The electrics of a mower sit in a steel box, open to the rear. This panel closes it, carries the controls and comes off for service.

Heights are from the deck, widths from the middle.
- The box is 368 mm wide. The panel fits between the deck and a top plate 221 mm above it.
- Four M6 nuts in the box's flanges: 170 mm either side, 46 and 164 mm up.
- Foam strips 10 mm wide seal against it along top and bottom.
- It carries four 22 mm push buttons with 29 mm bezels, a 22 mm charging socket with a 40 mm flange, and a snap-in meter with a 52 mm wide frame for a 46 x 27 mm cut-out.
- The buttons reach 34 mm behind the panel's face, the socket 22 mm and the meter 20 mm. Batteries inside are 107 mm high with their posts and come within 43 mm of the panel.
- Used outdoors, with gloves; 300 a year.

Everything mounts through holes, so a flat sheet does: 1.5 mm DC01, laser-cut and powder coated, with no bends.

It is 219 mm high, which leaves 1 mm at deck and top plate so that it lifts out straight. At 380 mm wide it covers the box's edges by 6 mm on each side and sheds water past them. The four bolt holes are 6.6 mm.

The buttons are the deepest units, so they go in a row 164 mm up, where their terminals and leads are well above the batteries. A pitch of 43 mm leaves 14 mm between bezels, for a gloved finger. The row starts 86 mm left of the middle.

The shallower socket and meter sit lower, 66 mm up, at 48 and 116 mm to the right. That leaves 22 mm between their rims. Round holes are 22.3 mm, and the meter's cut-out is 46 x 27 mm.

CAD program (CadQuery, mm):

```python
"""Switch panel. The box's rear wall, seen from behind: x runs to the right from the middle, y is the height above the floor, and the deck is at y = 157."""

import cadquery as cq

CLEAR = {3: 3.4, 4: 4.5, 5: 5.5, 6: 6.6, 8: 9, 10: 11}  # clearance holes by thread
PANEL_T = 1.5
DECK_Z = 157
BUTTON_HOLE_D = 22.3
BOX_Z = 378
PANEL_W, PANEL_GAP = 380, 1
PANEL_BOLTS = [(y, z) for z in (203, 321) for y in (-170, 170)]
BUTTON_Z, BUTTON_PITCH = 321, 43
BUTTON_Y = [BUTTON_PITCH * k for k in (-2, -1, 0, 1)]
SOCKET_Y, METER_Y, METER_Z, SOCKET_HOLE_D, METER_HOLE = 48, 116, 223, 22.3, (46, 27)

panel = (
    cq.Workplane("XY")
    .center(0, (DECK_Z + BOX_Z) / 2)
    .rect(PANEL_W, BOX_Z - DECK_Z - 2 * PANEL_GAP)
    .extrude(PANEL_T)
    .edges("|Z")
    .fillet(2)
)

cutouts = (
    cq.Workplane("XY")
    .pushPoints(PANEL_BOLTS)
    .circle(CLEAR[6] / 2)
    .pushPoints([(y, BUTTON_Z) for y in BUTTON_Y])
    .circle(BUTTON_HOLE_D / 2)
    .pushPoints([(SOCKET_Y, METER_Z)])
    .circle(SOCKET_HOLE_D / 2)
    .pushPoints([(METER_Y, METER_Z)])
    .rect(*METER_HOLE)
    .extrude(PANEL_T)
)

result = panel.cut(cutouts)
```
